- Hand override of an air-piloted valve. At rest it joins pilot to drive way. Pressed 1.5 mm, it shuts off the pilot and feeds supply air to the drive way.
- Its upright bore, in mm above the housing's underside: floor 3.5; 3.46 wide to 5.0; waist 2.8 wide from 5.75 to 8.45; about 3.35 wide to 17; from there 4.6, widening evenly to 4.9 at the tower's top, 29.5.
- Ways 0.8 mm wide: supply at 4.7, drive 7.1, pilot 9.5.
- O-rings of 1 mm cord, bores 1.15 and 1.7 mm.
- A spring (3.4 mm inside, 4.4 outside) stands at 17 and pushes up at 25.3: 6.6 N, or 8.3 N pressed.
- A 1 mm cross pin at 26.7 ends 0.9 mm from the axis and must retain the button.
- At most 25 N by finger or screwdriver. A passing sleeve must not trip it.
- 7 bar at most; 200,000 a year.

Pressing has to close one path and open another, so the button is a small spool. Its lower ring sits in the waist at 6.2 mm and drops out of it to admit supply air. A cone then seats on the waist's upper edge, which shuts off the pilot and ends the stroke.

- **Accidents:** for the finger's sake the top stands 2 mm above the tower, which therefore doesn't guard it. Spring and air hold off a sleeve with 6.6 + 4.3 = 10.9 N at 7 bar, but with little more than 6.6 N at low pressure, and neither is shown to be enough. So the housing's designer is asked for a rib along each side, about 1.2 mm thick, 13 mm apart and rising to 31.2 mm. A sleeve drawn over the ribs presses the top by only 0.3 mm. The ring's middle is then still 0.15 mm inside the waist, so the valve stays put. Without the ribs, a sleeve may trip it.
- **Finger:** at full stroke the button pushes back with 8.3 N of spring and 4.3 N of air. A top at 29.8 mm, just proud of the tower, would by then lie 1.2 mm below the rim, in a hole under 5 mm wide. A fingertip would land on the rim first, and only a screwdriver would work the valve. So the top stands at 31.5 mm, and is still 0.5 mm proud when pressed. A fingertip of 8 mm radius can sink 3.3 mm between the ribs, and full stroke takes 1.2 mm.
- **Rings:** in use, neither rubs over the mouth of an air way. The lower one passes the drive way's mouth once, as the button goes in from above, so that edge must be free of flash. Both are squeezed about 18%, and their grooves are held to ±0.04 mm: tighter they stick, wider they leak.
- **Pin:** a notch on the pin's side only, 2.7 mm long and cut to 0.75 mm from the axis, passes it. The shoulder below meets the pin and stops the button from blowing out. A round neck of 1.5 mm would pass the pin too and, pressed dead centre with 25 N, would carry 25 / 1.77 = 14 MPa. But a screwdriver 2 mm off centre adds 25 × 2 / 0.331 = 151 MPa, and acetal yields near 65: such a neck would bend over. Beside the notch, 11.7 mm² of the 4.6 mm round is left, with its middle 0.59 mm off the axis. Under that same push, straight toward the notch, it carries 25 / 11.7 + 25 × 2.59 / 5.69 = 14 MPa, and toward a corner of the notch at most 16 MPa. The button must go in with the notch toward the pin's hole; the pin then keeps it from turning round.

Acetal slides well and moulds these grooves directly. The mould parts along the axis, with a small slide for the hollow in the top, and tumbling removes the flash that would cut the rings.

The model, in OpenSCAD:

```openscad
// Override button. A small 3/2 valve: pressed, its ring leaves the bore's waist and lets supply air in, and its cone seats on the waist and shuts off the pilot.

$fn = 96;

BUTTON_D = 4.6;
BUTTON_TOP = 31.5;  // still 0.5 above the tower when pressed
PIN_Z = 26.7;
PRESS = 1.5;
STEM_BORE = 3.35;
WAIST_D = 2.8;
BUTTON_FLANGE = 25.3;
DRIVE_Z = 7.1;
OUTPUT_Z = 9.5;
RING_CLEAR = 0.9;  // the nearest that the button's ring comes to the drive way's middle
BUTTON_RING = DRIVE_Z - RING_CLEAR;
STEM_RING = OUTPUT_Z + PRESS + 2;
WAIST_L = 2.7;
// height, then bore and cord before fitting
BUTTON_GROOVES = [[BUTTON_RING, 1.15, 1], [STEM_RING, 1.7, 1]];  // squeezed 18%, and greased for life
GROOVE_PLAY = 0.35;
BUTTON_LAND = 2.4;
BUTTON_END = BUTTON_RING - 1.1;

head = BUTTON_D / 2;
stem = STEM_BORE / 2 - 0.15;
land = BUTTON_LAND / 2;
neck = 0.75;
notch = 0.75;  // from the axis; the pin ends at 0.9
waist = WAIST_D / 2;
seat = DRIVE_Z + WAIST_L / 2 + PRESS;
roof = PIN_Z + 0.7 + PRESS;
cone = [for (r = [neck, stem]) [r, seat + (r - waist) / tan(30)]];
valve = concat([[land, BUTTON_END], [land, BUTTON_RING + 1.1], [neck, BUTTON_RING + 1.5]], cone);

// A solid of revolution about Z from [radius, height] corners.
module turned(profile) {
    rotate_extrude() polygon(profile);
}

// The room of a groove round Z.
module ring_groove(z, root, width) {
    turned([
        [root / 2, z - width / 2], [root + 1, z - width / 2],
        [root + 1, z + width / 2], [root / 2, z + width / 2]
    ]);
}

difference() {
    turned(concat([[0, BUTTON_END]], valve, [
        [stem, BUTTON_FLANGE], [head, BUTTON_FLANGE],
        [head, BUTTON_TOP - 0.1], [head - 0.1, BUTTON_TOP],
        [0.6, BUTTON_TOP], [0, BUTTON_TOP - 0.4]
    ]));
    for (g = BUTTON_GROOVES)
        ring_groove(g[0], g[1], g[2] + GROOVE_PLAY);
    // The notch, on the pin's side only: a neck all round would bend over.
    translate([-head - 1, -head - 1, PIN_Z - 0.5])
        cube([head + 1 - notch, 2 * head + 2, roof - PIN_Z + 0.5]);
}
```
